Cutting tool for a robotic mower. Five of them hang under a disc, each free to swing on a shoulder screw, so that they fold back when they hit a stone.

From the disc's axis: the pivots lie at radius 63.6 mm, the cut should reach a radius of 90 mm, and the shield's inner wall is at 93 mm. Each screw's shoulder is 5.5 mm across and 1.2 mm long, with a head of 8.5 mm. The disc turns at 2,500 rpm, either way round, so that wear is spread.

They cut wet grass with sand in it, and lie wet between runs. Users replace them a few times a season, so the price counts. First fit alone takes 300,000 a year.

Thin blades cut grass with little power and are cheap to replace, so I stamp them from stainless 420, harden them to 50 HRC and grind the edges. This steel takes an edge and still resists wet grass.

The blade is 35 × 18 mm and 0.61 mm thick. On the 1.2 mm shoulder that leaves 0.6 mm of play, and the 5.8 mm hole has 0.3 mm, so grit doesn't stop it swinging. The hole lies 9 mm from one end; the other end reaches 63.6 + 26 = 89.6 mm.

Both long edges are bevelled at 20 degrees on the same face, so it cuts in either direction. At 2,500 rpm a blade of 2.6 g pulls with 0.0026 × 262² × 0.072 = 13 N. Beside the hole some 6 mm² of steel remain, which makes 2 MPa. Thickness is thus a matter of stiffness against stones, not of pull.

CAD program (build123d, mm):

```python
"""Blade. Both long edges are bevelled on top. The origin is the middle of the pivot hole, on the underside; the disc's axis lies at x = -63.6."""

import math
from build123d import *

BLADE_L = 35
BLADE_W = 18
BLADE_T = 0.61
BLADE_EYE = 9
BLADE_BEVEL = 20
BLADE_HOLE = 5.8
SIDE = Plane.YZ  # sketches in (y, z), along +x
CUT = Mode.SUBTRACT


def oblong(w, h, r=0, about=(0, 0)):
    return [(about[0] + i * w / 2, about[1] + j * h / 2, r) for i, j in ((1, -1), (1, 1), (-1, 1), (-1, -1))]


def edges_of(corners, closed=True):
    """Lines and arcs through corners (x, y) or (x, y, radius)."""
    spots, n, runs = [Vector(c[0], c[1]) for c in corners], len(corners), []
    for k, c in enumerate(corners):
        p, r = spots[k], c[2] if len(c) > 2 and (closed or 0 < k < n - 1) else 0
        if not r:
            runs.append([p])
            continue
        a, b = (spots[k - 1] - p).normalized(), (spots[(k + 1) % n] - p).normalized()
        half = math.acos(a.dot(b)) / 2
        runs.append([p + a * (r / math.tan(half)), p + (a + b).normalized() * (r / math.sin(half) - r), p + b * (r / math.tan(half))])
    edges = []
    for k, run in enumerate(runs):
        edges += [Edge.make_three_point_arc(*run)] if len(run) > 1 else []
        edges += [Edge.make_line(run[-1], runs[(k + 1) % n][0])] if closed or k < n - 1 else []
    return edges


def sketch(corners, z=0, on=Plane.XY):
    face = Face(Wire(edges_of(corners)))
    return (face if face.normal_at().Z > 0 else -face).moved(on.offset(z).location)


def bosses(spots, d, root, tip, draft=1, on=Plane.XY, mode=Mode.ADD):
    """Round bosses, d across at the tip and wider at the root."""
    wide = d / 2 + abs(tip - root) * math.tan(math.radians(draft))
    places = [Plane(on.from_local_coords((*s, root)), x_dir=on.x_dir, z_dir=on.z_dir * math.copysign(1, tip - root)) for s in spots]
    add([Solid.make_cone(wide, d / 2, abs(tip - root), p) if draft else Solid.make_cylinder(d / 2, abs(tip - root), p) for p in places], mode=mode)


def holes(spots, d, mouth, floor, draft=0, on=Plane.XY):
    """Holes, d across at the floor and wider at the mouth."""
    bosses(spots, d, mouth, floor, draft, on, CUT)


BLADE_BLANK = oblong(BLADE_L, BLADE_W, 1, (BLADE_L / 2 - BLADE_EYE, 0))

bevel = BLADE_T / math.tan(math.radians(BLADE_BEVEL))
with BuildPart() as blade:
    extrude(sketch(BLADE_BLANK), BLADE_T)
    for side in (1, -1):
        extrude(sketch([(side * BLADE_W / 2, 0), (side * BLADE_W / 2, 2 * BLADE_T), (side * (BLADE_W / 2 - 2 * bevel), 2 * BLADE_T)], -20, SIDE), 60, mode=CUT)
    holes([(0, 0)], BLADE_HOLE, BLADE_T, 0)

result = blade.part
```
